This part holds a thruster by its motor at the side of an underwater vehicle's pillar. Measured out from the pillar's face, the motor is a cylinder of 80 mm from 22 to 122 mm, with an M6 thread on each of two opposite sides at 97 mm; the propeller's duct begins at 123 mm, and its axis is at 237 mm. Two M8 bolts come through the pillar 28 mm apart, one above the other, and the motor's threads lie in line with them on some thrusters and at right angles on others. The thrust is 130 N either way, across the motor's axis, in sea water. We need 16 a year, all alike.

The thrust acts 237 mm out, so the pillar's face sees 130 x 0.237 = 31 N m. A closed cup round the motor takes that easily and keeps it in line. It is 112 mm long, which leaves 11 mm to the duct, and has a bore of 80.2 mm and a wall of 5.9 mm.

The floor is 8 mm thick. The motor ends 14 mm above it, so the M8 heads, 8 mm high, fit underneath. I drill four 9 mm holes in a cross, 28 mm apart in both directions. Any thruster then uses the pair that suits its motor's threads, and one part serves all. Two 6.6 mm holes near the mouth pass the M6 screws.

It is round throughout, so it is turned and bored from 6061 bar and drilled in a jig. Anodising protects it from the sea.

The model, in CadQuery:

```python
"""Thruster socket. z = 0 is the propeller's axis, and z runs toward the pillar, whose face is at z = 237."""

import cadquery as cq

CLEAR = {2.5: 2.9, 3: 3.4, 4: 4.5, 5: 5.5, 6: 6.6, 8: 9}  # ISO 273, medium
PILLAR_WIDE = 56
MOTOR_D = 80
SURGE_X = 265
SOCKET_OD = 92
SOCKET_MOUTH = 125
SOCKET_FLOOR = 8
SOCKET_BOLTS = [(-14, 0), (14, 0)]
MOTOR_SCREW_AT = 140
SOCKET_END = SURGE_X - PILLAR_WIDE / 2


def motor_screw_holes(d, r, z=MOTOR_SCREW_AT):
    return cq.Workplane("XZ", origin=(0, 0, z)).circle(d / 2).extrude(r + 1, both=True)


def make_thruster_socket():
    r, bore = SOCKET_OD / 2, MOTOR_D / 2 + 0.1
    length = SOCKET_END - SOCKET_MOUTH
    return (
        cq.Workplane("XY", origin=(0, 0, SOCKET_MOUTH))
        .circle(r)
        .extrude(length)
        .faces("<Z")
        .workplane(origin=(0, 0, SOCKET_MOUTH))
        .hole(2 * bore, length - SOCKET_FLOOR)
        .faces("<Z or >Z")
        .edges()
        .chamfer(1)
        .faces(">Z")
        .workplane(origin=(0, 0, SOCKET_END))
        .pushPoints(SOCKET_BOLTS + [(y, x) for x, y in SOCKET_BOLTS])
        .hole(CLEAR[8], SOCKET_FLOOR)
        .cut(motor_screw_holes(CLEAR[6], r))
    )


result = make_thruster_socket()
```
